A sensor chip reads the angle of a robot's shoulder from a small magnet that turns with a steel gear. This part carries the magnet on the gear's axis.

- Gear: flat face with a central blind bore, 6 mm in diameter and 4.5 mm deep. The holder is glued in.
- Magnet: 6 mm in diameter, 2.5 mm thick, magnetised across. It is glued in too.
- The chip's face lies 7.4 mm from the gear's face and needs an air gap of 1 to 2 mm.
- The steel must not draw the field away from the chip.
- Load: none but its own weight, below one turn a second.
- Ten a year.

The field must reach the chip and not the gear, so the holder has to be non-magnetic and keep the magnet away from the steel. Aluminium does both. The shape is round and small, a few minutes on a lathe.

The body stands 6 mm proud of the gear, which leaves 7.4 - 6 = 1.4 mm of air to the chip, near the middle of the permitted gap. The magnet lies flush in a pocket 2.5 mm deep, so 3.5 mm of aluminium separate it from the gear's face. The pocket is 6.1 mm wide, with 0.05 mm a side for glue. At 9 mm outside, about 1.5 mm of wall remains round the magnet.

A 5.95 mm spigot, 4 mm long, centres the holder in the gear. It ends 0.5 mm short of the bore's bottom. That space takes surplus glue, and the shoulder can seat on the gear's face.

The part in build123d (millimetres):

```python
"""Magnet holder."""

import math
from build123d import *

LEAD_IN = 0.3
MAGNET = (6, 2.5)
MAGNET_HOLDER = (9, 6)
HOLDER_SPIGOT = (6, 4)
Z = Vector(0, 0, 1)
DOWN = (Align.CENTER, Align.CENTER, Align.MAX)


def outline(corners):
    """A face through corners (u, v) or (u, v, radius)."""
    face = Face(Wire.make_polygon([c[:2] for c in corners]))
    for u, v, *radius in corners:
        if radius and radius[0]:
            face = face.fillet_2d(radius[0], [min(face.vertices(), key=lambda p: math.hypot(p.X - u, p.Y - v))])
    return face if face.normal_at().Z > 0 else -face


def on(points, way):
    return Locations(*(Plane(Vector(p), z_dir=way).location for p in points))


def drill(points, way, d, depth):
    """Holes from points on a face that looks along way."""
    with on(points, way):
        Cylinder(d / 2, depth, align=DOWN, mode=Mode.SUBTRACT)


def turn(profile, mode=Mode.ADD):
    """Revolves (radius, z) corners about z."""
    revolve(Plane.XZ * outline(profile), Axis.Z, mode=mode)


(d, length), spigot, c = MAGNET_HOLDER, HOLDER_SPIGOT[0] / 2 - 0.025, LEAD_IN
with BuildPart() as holder:
    turn([(0, -HOLDER_SPIGOT[1]), (spigot - c, -HOLDER_SPIGOT[1]), (spigot, c - HOLDER_SPIGOT[1]), (spigot, 0), (d / 2, 0), (d / 2, length - c), (d / 2 - c, length), (0, length)])
    drill([Z * length], Z, MAGNET[0] + 0.1, MAGNET[1])

result = holder.part
```
